Three corner sprockets of a seedling carousel stand above a steel plate, and each needs holding at its height. Taking the plate's top as datum, the sprocket's fixed inner race, 36 mm outside and 16 mm in the bore, has its underside 84 mm up, the turning sprocket has its own 88 mm up, and the chain pulls 93 mm up with at most 2.9 kN. A 15.9 mm post comes down through the race to 50 mm above the plate. An M10 bolt from below, in a slot 11 mm wide, draws the post down with about 25 kN; the whole stack is slid along the slot to tension the chain. Seedling tubes pass 64 mm from the axis. Soil and water fall on it. At 20 machines a year, 60 are needed.

The part is squeezed between race and plate, and it must not tip under the chain. The chain's moment is 2.9 kN × 93 mm = 270 Nm. With an outside diameter of 35 mm, the bolt resists with 25 kN × 17.5 mm = 437 Nm. The turning sprocket runs 4 mm above the part, so it is not touched, even where the part's play round the post lets it stand 1 mm outside the race.

Thick-walled tube, 35 × 8 mm, needs only sawing to 84 mm. Its 19 mm bore clears the post by 1.5 mm all round. The section is 679 mm², so the clamping stress is 37 MPa. At the chain's full pull the foot lifts on one side, and little more than half of it carries the load, with about 135 MPa at its edge. Plain S235, which yields at 235 MPa, is still enough.

The ends must be sawn square, since they set the sprocket upright. Zinc plating keeps them flat, where a coat of powder would creep under the bolt's load.

CAD program (CadQuery, mm):

```python
"""Sprocket spacer, about its own axis but at its height on the machine: the plate's top is at z = 1047."""

import cadquery as cq

CHAIN_Z = 1140
SLIDE_Z = 1047


def round_tube(d, wall, start, end):
    return (
        cq.Workplane("XY", origin=(0, 0, start))
        .circle(d / 2)
        .circle(d / 2 - wall)
        .extrude(end - start)
    )


def make_sprocket_spacer():
    return round_tube(35, 8, SLIDE_Z, CHAIN_Z - 9)


result = make_sprocket_spacer()
```
